This piece joins a paint sprayer's drive casting to the two tubular rails of its stand. The origin is the middle of the stand; x points forward, y sideways.

Requirements:
- Rails: steel tube, 25 mm diameter, along x, with axes at y = ±75 mm and level tops. They are straight from x = -63 to 63.
- Casting: it stands on top on two feet, about 8 mm wide, that run from x = 0 to 48 at y = ±40. Each has two M6 threaded holes from below, at x = 16 and 38.
- A hose runs above the top face along the centreline, with 2.5 mm to spare.
- Load: 88 N upward at a foot on each side, 145 mm from the centreline.
- Indoors and on sites, with wet paint about.
- 4,000 a year.

A flat plate does the whole job, so it is laser cut from 4 mm S235, which welds to the steel rails. It needs no bends, and nothing stands up into the hose's path.

It is 154 mm wide, so each edge lies 2 mm beyond a rail's axis. There the gap to the round tube is still under 0.2 mm, and the outer side is open for a fillet weld. It runs 130 mm along the rails, from x = -70 to 60, for a long weld. The last 7 mm at the back lie over the start of the rails' bends, where the gap grows to about 0.5 mm; a fillet weld still bridges that. The corners are rounded to 4 mm.

Four 6.6 mm holes clear the M6 screws, which go in from below between the rails.

At the outer edge of the casting's feet the bending is 88 N x (145 - 44) mm = 8.9 N·m. If only the 48 mm beside a foot carried it, the stress would be 69 MPa, less than a third of yield. Powder coating follows the welding.

CAD program (FreeCAD, mm):

```python
"""Stand plate."""

import FreeCAD as App
import Part
from FreeCAD import Vector

SIDES = (-1, 1)
KNEE = Vector(96, -75, 178.5)
PLATE_BACK, PLATE_FRONT, PLATE_T = -70, 60, 4
DECK_SCREWS = [(x, side * 40) for x in (16, 38) for side in SIDES]

width = -2 * KNEE.y + 4
plate = Part.makeBox(
    PLATE_FRONT - PLATE_BACK, width, PLATE_T, Vector(PLATE_BACK, -width / 2, 0)
)
corners = [e for e in plate.Edges if abs(e.tangentAt(e.FirstParameter).z) > 0.99]
plate = plate.makeFillet(4, corners)

screw_holes = [Part.makeCylinder(3.3, PLATE_T, Vector(x, y, 0)) for x, y in DECK_SCREWS]

result = plate.cut(screw_holes)
Part.show(result)
```
